This is the rigid backing for the rubber contact strip round a tug's nose. If the tug nudges a rack at 0.3 m/s with a full cart behind, 6 kN can land in the middle of the front.

Datum: centre line, chassis front face, floor.
- The strip is 96 mm high and starts 38 mm up. Its back follows a U 560 mm wide that reaches 209.5 mm ahead, with 70 mm corners.
- It takes M5 screws 84.5 mm up: at 60 and 170 mm each side of centre on the front, and one on each side, 109.5 mm ahead of the datum.
- Its cable leaves at the centre, 108 mm up.
- A 3 mm cover lies on top, flush with the strip.
- Inside are two ribs, 3 mm thick and 60 deep, 70 and 96 mm up, with legs 529 mm apart, and an 8 mm back plate against the chassis.
- Yearly need: 120.

A single strip of 3 mm S235, laser cut with its holes and then rolled at both corners, follows the rubber's back without a seam. It is 93 mm high, so the 3 mm cover brings it level with the strip.

Alone, 3 mm of steel would fold under 6 kN. Welded to the two ribs it becomes the face of a channel with a second moment of about 248,000 mm⁴ at the cable hole. The blow bends that by 6,000 × 529/4 = 793,500 N mm, which gives about 66 MPa in the wall and 135 MPa at the ribs' inner edges. Local bending comes on top, most of all where the wall stands 32 mm above and below the ribs, and needs a test.

Six 5.5 mm holes take the strip's screws from inside, where nothing can snag. A 16 mm hole lets the cable through. Exposed edges are broken by 0.3 mm.

The part in CadQuery (millimetres):

```python
"""Bumper wall. z is the height above the floor; y runs rearward, and the chassis's front face lies at y = 4.5."""

import cadquery as cq

BAND_T = 2
BAND_GAP = 2.5
TUB_FRONT = BAND_T + BAND_GAP
BUMPER_X, BUMPER_Y, BUMPER_R, BUMPER_Z, BUMPER_H = 300, -225, 90, 38, 96
RUBBER_T = 20
CARRIER_T = 3
COVER_T = 3
CARRIER_X, CARRIER_Y, CARRIER_R, CARRIER_H = BUMPER_X - RUBBER_T, BUMPER_Y + RUBBER_T, BUMPER_R - RUBBER_T, BUMPER_H - COVER_T
BUMPER_LEAD_Z = 108
LEAD_PORT = 16
RUBBER_SCREW_XS, RUBBER_SCREW_Y = (-170, -60, 60, 170), -105
CLEAR = {3: 3.4, 4: 4.5, 5: 5.5, 6: 6.6, 8: 9, 10: 11, 12: 13.5}
EDGE_BREAK = 0.3  # large blanks are brushed, and the break is drawn where a hand meets them; small ones are tumbled


def block(inset):
    """A block with rounded front corners, inset from the wall's outer face and open to the chassis."""
    y0 = CARRIER_Y + inset
    return (
        cq.Workplane("XY", origin=(0, (y0 + TUB_FRONT) / 2, BUMPER_Z))
        .rect(2 * (CARRIER_X - inset), TUB_FRONT - y0)
        .extrude(CARRIER_H)
        .edges("|Z and <Y")
        .fillet(CARRIER_R - inset)
    )


# the cut edges of both skins, without the short ones across the sheet
wall = (
    block(0)
    .cut(block(CARRIER_T))
    .edges("(not |Z) or >Y")
    .filter(lambda e: e.Length() > 2 * CARRIER_T)
    .chamfer(EDGE_BREAK)
)

screw_z = BUMPER_Z + CARRIER_H / 2
front_screws = (
    cq.Workplane("XZ", origin=(0, CARRIER_Y, 0))
    .pushPoints([(x, screw_z) for x in RUBBER_SCREW_XS])
    .circle(CLEAR[5] / 2)
    .extrude(-CARRIER_T)
)
side_screws = (
    cq.Workplane("YZ")
    .center(RUBBER_SCREW_Y, screw_z)
    .circle(CLEAR[5] / 2)
    .extrude(CARRIER_X, both=True)
)
lead_port = (
    cq.Workplane("XZ", origin=(0, CARRIER_Y, BUMPER_LEAD_Z))
    .circle(LEAD_PORT / 2)
    .extrude(-CARRIER_T)
)

result = wall.cut(front_screws).cut(side_screws).cut(lead_port)
```
